In an offset smoker, two steel drums lie end to end and share one end wall. This part is that wall, and it lets smoke through from the fire to the food.

Datum: the cooking drum's axis.
- Both drums are 610 mm outside with 6 mm walls. The fire drum's axis is 280 mm below the datum. The drums are welded to opposite faces, and no gap may open to the outside.
- The smoke opening is at least 500 cm² and lies inside both drums.
- A lip is welded to the cooking side with its underside 117 mm below the datum; the opening stays below it.
- Grease on the cooking drum's floor, 299 mm below the datum, must be held back to a depth of at least 35 mm.
- One face sees a wood fire, the other smoke at about 125 °C.
- 200 a year.

One plate can close both drums if its outline is their two circles joined, 610 mm wide and 890 mm tall. I cut it from 6 mm mild steel, the same thickness as the walls it is welded to. It is flat with every edge a profile, so laser cutting does it in one go.

The circles would meet in two sharp notches just where the weld seams of both drums come together. I fill them with 20 mm radii so that a crack has no corner to start from.

The opening starts 259 mm below the datum, which leaves a 40 mm dam, and ends at the lip, 117 mm below. Its sides follow circles of 285 mm radius about both axes, 14 mm inside the drums' bores, so a land remains all round beside the welds. That gives about 580 cm².

The part in CadQuery (millimetres):

```python
"""Throat plate. Closes the chamber and the firebox between them."""

from math import sqrt
import cadquery as cq

PLATE = 6
R = 305
CHAMBER_Z = 930
FIREBOX_Z = 650
THROAT_R, THROAT_TOP, DAM_TOP, WAIST_R = 285, 813, 671, 20  # throat over a 40 mm grease dam

drop = CHAMBER_Z - FIREBOX_Z
centres = [(0, 0), (0, -drop)]
waist_x = sqrt((R + WAIST_R) ** 2 - (drop / 2) ** 2)

# where the waist arcs run into the upper circle
tangent_x = waist_x * R / (R + WAIST_R)
tangent_y = -drop / 2 * R / (R + WAIST_R)

throat = (
    cq.Workplane("XY", origin=(0, DAM_TOP - CHAMBER_Z, 0))
    .rect(2 * R, THROAT_TOP - DAM_TOP, centered=(True, False))
    .extrude(PLATE)
)
for centre in centres:
    throat = throat.intersect(cq.Workplane("XY").moveTo(*centre).circle(THROAT_R).extrude(PLATE))

end = (
    cq.Workplane("XY")
    .moveTo(tangent_x, tangent_y)
    .threePointArc((0, R), (-tangent_x, tangent_y))
    .threePointArc((WAIST_R - waist_x, -drop / 2), (-tangent_x, -drop - tangent_y))
    .threePointArc((0, -drop - R), (tangent_x, -drop - tangent_y))
    .threePointArc((waist_x - WAIST_R, -drop / 2), (tangent_x, tangent_y))
    .close()
    .extrude(PLATE)
    .cut(throat)
)

result = end
```
